Background: a boom under each wing root of a drone hangs from the tip of a 3 mm birch plywood frame. A hard landing pushes 1,210 N upward into that tip, and it needs reinforcing on its rear face.

Requirements, with x from the aircraft's centre line and z from the parting plane:
1. Four M4 x 12 screws enter from behind at x 429, 447, 467 and 485, z 5. They go through the frame into a threaded hanger and need at least 5 mm of thread there.
2. The space runs from a rib whose outer face is near x 352 to an end rib 6 mm thick, whose outer face is the wing seam at x 500. Both ribs lean 3°, square to the wing.
3. The shells leave about 40 mm above and 32 mm below the datum at the inner rib, and 25 and 9 mm at the seam.
4. The end rib's slot leaves 3.1 mm free behind the frame, from about z -3 to 16.
5. 200 a year.

At 1,210 N each screw pushes 303 N into the wood. Through the 3 mm frame alone that is 303/(4 x 3) = 25 MPa. A second 3 mm layer halves it to 13 MPa, and the M4 x 12 screws still reach 6 mm into the hanger.

I use the frame's own birch plywood, laser cut, so both layers stretch alike and glue well face to face.

The plate fills the whole room between the ribs and follows both shells with a thin glue gap. The load then leaves along its edges as well as through the frame. Its outer end carries a tenon into the free part of the end rib's slot and stops 0.3 mm short of the seam. Above and below the tenon the plate stops at the rib's inner face.

The screw holes are 4.5 mm. The plate is flat and plain on both faces, so one cut part serves left and right.

The part in CadQuery (millimetres):

```python
"""Frame doubler. Bonded behind a tip of the front main frame and to both shells, from the middle rib into the root rib, under the screws of the hanger.
Drawn flat, for the left side: x from the aircraft's centre line, y up from the parting plane (the brief's z), z forward from the middle of the plate's thickness."""

import math
import cadquery as cq

PLY = 3
BOND = 0.2
SEAM = 0.3
BODY = ((40, 36, 26, 44), (120, 85, 77, 77), (200, 127, 117, 97), (300, 166, 152, 115), (420, 195, 175, 129), (560, 208, 177, 137), (700, 191, 159, 131),
        (850, 145, 130, 111), (1000, 96, 101, 85), (1150, 67, 76, 59), (1350, 45, 50, 37), (1550, 31, 35, 24), (1730, 22, 23, 16))
FULLNESS = 2.1  # of the sections; 2 is an ellipse
TAIL_ROUND = 1730
TAIL_END = 1754
BLEND = ((0, 335, 854, 122, 104), (150, 365, 835, 97, 83), (250, 394, 816, 65, 59), (340, 424, 791, 42, 35), (420, 447, 779, 30.5, 17.5), (500, 462, 776, 25.2, 9.2), (560, 463, 776, 25.2, 9.2))
FILLET = 90  # how widely root and fuselage melt into each other
WING_SEAM, DIHEDRAL = 500, 3
FRAMES = {"Nose": 124.5, "Tilt": 205, "Battery": 345, "Front main": 547, "Rear main": 597, "Rear spar": 690, "Bay": 825, "Leg": 1113.5, "Aft leg": 1164.5, "Tail": 1380}
STUB_RIBS = {"Inner": -307, "Middle": -150, "Root": -PLY}  # in the wing's plane
ROOT_T = 2 * PLY  # the root rib and the tips of the front main frame take the landing, and are doubled
SLOT = PLY + BOND
BOOM_X = 457
BOOM_Z = -29
HANGER_Z = 34
HANGER_PITCH = (-28, -10, 10, 28)
CLEAR = {2: 2.4, 2.5: 2.9, 3: 3.4, 4: 4.5, 5: 5.5, 6: 6.6}


def curve(rows):
    """A natural cubic spline through the rows: gives their other columns at any value of the first."""
    xs, steps = [r[0] for r in rows], [b[0] - a[0] for a, b in zip(rows, rows[1:])]
    columns = []
    for ys in list(zip(*rows))[1:]:
        bends = [0.0] * len(rows)
        for _ in range(40):
            for k in range(1, len(rows) - 1):
                kink = (ys[k + 1] - ys[k]) / steps[k] - (ys[k] - ys[k - 1]) / steps[k - 1]
                bends[k] = (6 * kink - steps[k - 1] * bends[k - 1] - steps[k] * bends[k + 1]) / (2 * (steps[k - 1] + steps[k]))
        columns.append((ys, bends))

    def at(x):
        k = min(max(sum(start <= x for start in xs) - 1, 0), len(steps) - 1)
        b = (x - xs[k]) / steps[k]
        a = 1 - b
        return [a * ys[k] + b * ys[k + 1] + ((a**3 - a) * m[k] + (b**3 - b) * m[k + 1]) * steps[k] ** 2 / 6 for ys, m in columns]
    return at


body_row = curve(BODY)
blend_row = curve(tuple((-x, *rest) for x, *rest in BLEND[:0:-1]) + BLEND)


def crowded(a, b, steps):
    """Values from a to b that crowd at both ends, where a section turns fastest."""
    return [(a + b) / 2 - (b - a) / 2 * math.cos(math.pi * k / steps) for k in range(steps + 1)]


def aerofoil(y, leading, trailing):
    u = (y - leading) / (trailing - leading)
    return 6.6 * u * (1 - u) * (abs(1 - u) + 0.02)


def fuselage_form(x, y, side):
    half, height, depth = body_row(min(max(y, BODY[0][0]), TAIL_END + 10))
    ends = (max(y - TAIL_ROUND, 0) / (TAIL_END - TAIL_ROUND)) ** 2 + (max(90 - y, 0) / 40) ** 2
    hull = height**2 * (1 - abs(x / half) ** FULLNESS - ends)
    leading, trailing, up, down = blend_row(x)
    root = up**2 * aerofoil(y, leading, trailing)
    square = max(hull, root) + FILLET**2 * math.log1p(math.exp(-abs(hull - root) / FILLET**2))
    share = math.exp((hull - square) / FILLET**2)
    return square if side > 0 else square * (share * depth / height + (1 - share) * down / up) ** 2


def edge_between(inside, near, far):
    """The last value on the way from near to far at which inside() is still positive."""
    if inside(far) > 0:
        return far
    for _ in range(26):
        middle = (near + far) / 2
        near, far = (middle, far) if inside(middle) > 0 else (near, middle)
    return near


def height(form, x, y, side):
    return side * math.sqrt(max(form(x, y, side), 0))


def depth_under(form, x, y, z):
    """How far a point lies inside the skin."""
    side = 1 if z >= 0 else -1
    square = form(x, y, side)
    return (square - z * z) / math.hypot((form(x + 0.01, y, side) - square) / 0.01, (form(x, y + 0.01, side) - square) / 0.01, 2 * z, 1e-6)


def former(form, place, near, far, thick=PLY, steps=40, gap=BOND):
    """The outline of a plate that stands at place inside a skin, from near to far along its own x, a glue line clear of the skin on both faces."""
    def inside(u, v):
        return min(depth_under(form, u, place + w, v) for w in (-thick / 2, thick / 2)) - gap
    top, bottom = ([(u, edge_between(lambda v: inside(u, v), 0, reach)) for u in crowded(near, far, steps)] for reach in (200, -200))
    return (
        cq.Workplane("XY")
        .moveTo(*top[0])
        .spline(top[1:], includeCurrent=True)
        .lineTo(*bottom[-1])
        .spline(bottom[-2::-1], includeCurrent=True)
        .close()
        .val()
    )


HANGER_SCREWS = [(x, HANGER_Z) for x in HANGER_PITCH]
DOUBLER = FRAMES["Front main"] + PLY
WING_PLANE = cq.Location((WING_SEAM, 0, 0), (0, 0, 1), DIHEDRAL)


def window(sketch, x0, x1, y0, y1):
    """An opening in the sketch, in the wing's plane."""
    centre = cq.Location(((x0 + x1) / 2, (y0 + y1) / 2, 0))
    return sketch.push([WING_PLANE * centre]).rect(abs(x1 - x0), abs(y1 - y0), mode="s")


def tenon(name):
    """Bottom and top of a frame's tenon in the root rib."""
    return [part * height(fuselage_form, WING_SEAM, FRAMES[name], side) for part, side in ((0.3, -1), (0.65, 1))]


def cut_tenon(sketch, name):
    """The end of the frame being sketched, in the wing's plane."""
    bottom, top = tenon(name)
    for start, z0, z1 in ((ROOT_T + BOND / 2, -50, bottom), (SEAM, bottom, top), (ROOT_T + BOND / 2, top, 50)):
        sketch = window(sketch, -start, 30, z0, z1)
    return sketch


sketch = cq.Sketch().face(former(fuselage_form, DOUBLER, WING_SEAM + STUB_RIBS["Middle"] - 10, WING_SEAM, gap=BOND / 2))
sketch = window(sketch, -200, STUB_RIBS["Middle"] + SLOT / 2, -100, 100)
sketch = cut_tenon(sketch, "Front main")
sketch = sketch.push([(BOOM_X + x, BOOM_Z + z) for x, z in HANGER_SCREWS]).circle(CLEAR[4] / 2, mode="s").reset()

result = cq.Workplane("XY").placeSketch(sketch).extrude(PLY / 2, both=True)
```
